Please design the fixed half of a desk lamp's arm hinge; 3,000 a year, indoor use.

Datum: the centre of a 22 mm ball, with the pivot axis horizontal.

- The base's flat top is 14 mm below. Its hole is 8.2 mm along the pivot axis by 10.4 mm across it. The base is 10 mm thick there; under it go a 0.9 mm toothed washer and a 5 mm M10x1 nut. The desk is 20 mm below the base's top.
- A 1 mm friction washer lies on the centre plane. It has a round-ended slot 5.4 mm wide, on a 6.8 mm radius, its end centres at 155° and 175° from the rear, upward.
- The moving half-ball beyond has a matching groove 2.6 mm deep, which must stop the arm.
- A 6 mm pivot screw passes through. Its 13.6 mm head bears 7.14 mm from the centre plane on a 0.5 mm shim and 14 mm disc springs, 2.64 mm high.

Spring force is 800 N; the moment at a stop is 3 N m.

The part must clamp to the base without turning, carry the springs and stop the arm. I turn ball, neck and stud from one S355 bar, then mill the rest.

The stud is 17.5 mm long: base, washer and nut take 15.9 mm, and its tip stays 2.5 mm above the desk. Flats 8 mm apart key it in the 8.2 mm hole.

The friction face lies 0.5 mm off centre. A lug 5 mm wide stands 3.2 mm out of it, through the washer and 2.2 mm into the groove, 0.4 mm short of its floor. At 3 N m it takes 3,000 / 6.8 = 440 N; over its 31 mm² root that is 14 MPa.

The spring seat is 4 mm from the centre plane, which leaves 3.5 mm of steel under the 800 N. Its 14.25 mm counterbore guides the springs and takes in the screw's head. The neck is cut away to 11.3 mm from the pivot, so the other half-ball passes with 0.3 mm to spare.

CAD program (FreeCAD, mm):

```python
"""Knuckle foot. The fixed left half of the ball, on its neck and flatted stud, with the stop lug."""

from math import cos, radians, sin

import FreeCAD as App
import Part
from FreeCAD import Vector

THREAD = 10
CHAMFER = 0.7
KNUCKLE_R = 11
NECK_D = 14
FOOT_H = 14
LAP_R = 11.3                       # each neck clears the other half by this radius
STUD_L, STUD_FLATS = 17.5, 8
FRICTION_T = 1
PIVOT_HOLE = 6.1
COUNTERBORE_D, COUNTERBORE_X = 14.25, 4
LUG_AT, LUG_W, LUG_H, LUG_FROM, LUG_SWEEP = 6.8, 5, 3.2, 155, 20   # the stop; angles from +y toward +z

X = Vector(1, 0, 0)
DOWN = Vector(0, 0, -1)


def arc_slot(start, sweep, width):
    """Outline of the knuckle's lug, or of a way for it."""
    def at(r, angle):
        return Vector(0, r * cos(radians(angle)), r * sin(radians(angle)))

    inner, outer = LUG_AT - width / 2, LUG_AT + width / 2
    middle, end = start + sweep / 2, start + sweep
    end_cap = at(LUG_AT, end) + at(width / 2, end + 90)
    start_cap = at(LUG_AT, start) + at(width / 2, start - 90)
    arcs = [
        Part.Arc(at(outer, start), at(outer, middle), at(outer, end)),
        Part.Arc(at(outer, end), end_cap, at(inner, end)),
        Part.Arc(at(inner, end), at(inner, middle), at(inner, start)),
        Part.Arc(at(inner, start), start_cap, at(outer, start)),
    ]
    return Part.Wire([arc.toShape() for arc in arcs])


face = Vector(-FRICTION_T / 2, 0, 0)
tip = -FOOT_H - STUD_L

ball = Part.makeSphere(KNUCKLE_R)
neck = Part.makeCylinder(NECK_D / 2, FOOT_H, Vector(0, 0, 0), DOWN)
stud = Part.makeCylinder(THREAD / 2, STUD_L - CHAMFER, Vector(0, 0, -FOOT_H), DOWN)
stud_end = Part.makeCone(
    THREAD / 2, THREAD / 2 - CHAMFER, CHAMFER, Vector(0, 0, tip + CHAMFER), DOWN
)
stud = stud.fuse(stud_end)
for x in (STUD_FLATS / 2, -STUD_FLATS / 2 - THREAD):
    stud = stud.cut(Part.makeBox(THREAD, THREAD, STUD_L, Vector(x, -THREAD / 2, tip)))

foot = ball.fuse(neck).fuse(stud)
foot = foot.cut(Part.makeCylinder(LAP_R, LAP_R + 1, face, X))

lug = Part.Face(arc_slot(LUG_FROM, LUG_SWEEP, LUG_W)).extrude(X * LUG_H)
foot = foot.fuse(lug.translated(face))

foot = foot.cut(Part.makeCylinder(PIVOT_HOLE / 2, 2 * KNUCKLE_R, face - X * KNUCKLE_R, X))
foot = foot.cut(
    Part.makeCylinder(
        COUNTERBORE_D / 2, KNUCKLE_R, Vector(-COUNTERBORE_X - KNUCKLE_R, 0, 0), X
    )
)

result = foot.removeSplitter()
Part.show(result)
```
